This is the fixed ring of a cycloidal robot reducer: forty loose 4 mm rollers, 19.8 mm long, stand round its inside on a 100 mm circle and take 833 N m in an emergency stop. Heights are from the face that lies on the motor adapter: the rollers need the band from 2.5 to 22.5 mm, a 115 mm bearing ring, 12.5 mm wide, seats against each end of that band, and a 119 mm seal, 7 mm wide, sits from 37.3 to 44.3 mm. Below the face it centres in the adapter's 124 H6 bore, 16.5 mm deep, sealed by a 120 × 2 O-ring; sixteen M6 bolts with 10 mm heads come from the seal's side on a 135 mm circle, two M6 screws from the adapter end in it on the same circle, the bearings bring 7.4 kN each, and 12,000 are needed a year, with profile grinding bought outside as the last step.

Rollers, bearings and spigot must all be true to one axis, so one piece carries them all. I choose ductile iron, sand cast near shape and turned. The roller band is bored to 100.2 mm, which makes the forty grooves almost half-round, and each has a 0.3 mm lead-in at both ends because the rollers are slid in endwise. The grooves are reamed small, the bearing seats are ground true to them, and the grooves are form-ground outside last of all. Reliefs 2 mm wide at both shoulders let the wheel run out.

The flange is 145 mm across and 20 mm thick. The body in front of it is 123 mm, which clears the bolt heads by 1 mm and leaves 4 mm of wall round the front bearing. The rear spigot is 123.99 mm for a close fit in the adapter. Its O-ring groove, 120.9 mm at the root, squeezes the 2 mm cord by 22 per cent. Two tapped holes between the bolt holes take the adapter's screws.

All sixteen bolt holes are countersunk to 7.6 mm and no wider. That leaves the 9.4 mm seating face of an M6 head a ring 0.9 mm wide, on which 10 kN of preload presses with about 420 MPa, while ductile iron bears some 750. Countersinks of 8.8 mm would leave a ring only 0.3 mm wide, and about 1,200 MPa.

The model, in CadQuery:

```python
"""Pin housing."""

import cadquery as cq

PINS = 40
PIN_D = 4
PIN_CIRCLE = 100
BAND_H, BAND_D = 20, 100.2  # the housing's grooved band
MAIN_OD = 115
SEAL_OD = 119
SEAL_W = 7
SEAL_SINK = 0.2
MAIN_HOUSING = MAIN_OD + 0.01  # H6: the outer rings slide home under their preload
M6 = (6, 1, 6.6, 11)
BREAK = 0.3
LEAD_IN = 0.5
SPIGOT_PLAY = 0.01
RELIEF_W, RELIEF_DEPTH = 2, 0.5  # at each ground shoulder
FLANGE_D, FLANGE_T, SPIGOT_D, SPIGOT_H, SPIGOT_FILLET = 145, 20, 123, 24.5, 0.8
BOLTS, BOLT_CIRCLE, BOLT_SINK = 16, 135, 7.6  # a wider countersink would take the seat from under the bolt heads
TIE_ANGLE = -1.5 * 360 / BOLTS  # two tapped holes hold the adapter
REGISTER_D, REGISTER_H, TAIL_D, TAIL_H = 124, 5.5, 120, 10.5
REGISTER_FIT = REGISTER_D - SPIGOT_PLAY  # 124 h5
ORING_GROOVE_D, ORING_GROOVE_W, ORING_LAND = 120.9, 2.7, 0.8
BAND_Z = 2.5  # above the flange's rear face
HOUSING_TOP = FLANGE_T + SPIGOT_H
SEAL_FLOOR = HOUSING_TOP - SEAL_SINK - SEAL_W
SEAT_RELIEFS_Z = (BAND_Z - RELIEF_W, BAND_Z + BAND_H)

housing = (
    cq.Workplane("XZ")
    # Outside, from the tail up
    .moveTo(TAIL_D / 2 - LEAD_IN, -TAIL_H)
    .lineTo(TAIL_D / 2, -TAIL_H + LEAD_IN)
    .lineTo(TAIL_D / 2, -REGISTER_H)
    .lineTo(REGISTER_FIT / 2 - LEAD_IN, -REGISTER_H)
    .lineTo(REGISTER_FIT / 2, -REGISTER_H + LEAD_IN)
    .lineTo(REGISTER_FIT / 2, 0)
    .lineTo(FLANGE_D / 2 - BREAK, 0)
    .lineTo(FLANGE_D / 2, BREAK)
    .lineTo(FLANGE_D / 2, FLANGE_T - BREAK)
    .lineTo(FLANGE_D / 2 - BREAK, FLANGE_T)
    .lineTo(SPIGOT_D / 2 + SPIGOT_FILLET, FLANGE_T)
    .tangentArcPoint((SPIGOT_D / 2, FLANGE_T + SPIGOT_FILLET), relative=False)
    .lineTo(SPIGOT_D / 2, HOUSING_TOP - BREAK)
    .lineTo(SPIGOT_D / 2 - BREAK, HOUSING_TOP)
    # Inside, from the seal down
    .lineTo(SEAL_OD / 2 + BREAK, HOUSING_TOP)
    .lineTo(SEAL_OD / 2, HOUSING_TOP - BREAK)
    .lineTo(SEAL_OD / 2, SEAL_FLOOR)
    .lineTo(MAIN_HOUSING / 2 + LEAD_IN, SEAL_FLOOR)
    .lineTo(MAIN_HOUSING / 2, SEAL_FLOOR - LEAD_IN)
    .lineTo(MAIN_HOUSING / 2, BAND_Z + BAND_H)
    .lineTo(BAND_D / 2, BAND_Z + BAND_H)
    .lineTo(BAND_D / 2, BAND_Z)
    .lineTo(MAIN_HOUSING / 2, BAND_Z)
    .lineTo(MAIN_HOUSING / 2, -TAIL_H + LEAD_IN)
    .lineTo(MAIN_HOUSING / 2 + LEAD_IN, -TAIL_H)
    .close()
    .revolve(360, (0, 0, 0), (0, 1, 0))
)

oring_groove = (
    cq.Workplane("XY", origin=(0, 0, -ORING_LAND - ORING_GROOVE_W))
    .circle(FLANGE_D / 2)
    .circle(ORING_GROOVE_D / 2)
    .extrude(ORING_GROOVE_W)
)
housing = housing.cut(oring_groove)

for z in SEAT_RELIEFS_Z:
    relief = cq.Workplane("XY", origin=(0, 0, z)).circle((MAIN_OD + RELIEF_DEPTH) / 2).extrude(RELIEF_W)
    housing = housing.cut(relief)

# Pin grooves, with a lead-in at both ends
pin = (
    cq.Workplane("XZ")
    .polyline([
        (0, 0), (PIN_D / 2 + BREAK, 0), (PIN_D / 2, BREAK),
        (PIN_D / 2, BAND_H - BREAK), (PIN_D / 2 + BREAK, BAND_H), (0, BAND_H),
    ])
    .close()
    .revolve(360, (0, 0, 0), (0, 1, 0))
    .val()
)
pins = (
    cq.Workplane("XY", origin=(0, 0, BAND_Z))
    .polarArray(PIN_CIRCLE / 2, 0, 360, PINS)
    .eachpoint(lambda loc: pin.moved(loc), useLocalCoordinates=True)
)
housing = housing.cut(pins)

flange_face = cq.Workplane("XY", origin=(0, 0, FLANGE_T))
housing = (
    housing.copyWorkplane(flange_face)
    .polarArray(BOLT_CIRCLE / 2, 0, 360, BOLTS)
    .cskHole(M6[2], BOLT_SINK, 90, FLANGE_T)
    .copyWorkplane(flange_face)
    .polarArray(BOLT_CIRCLE / 2, TIE_ANGLE, 360, 2)
    .cskHole(M6[0], BOLT_SINK, 90, FLANGE_T)
)

result = housing
```
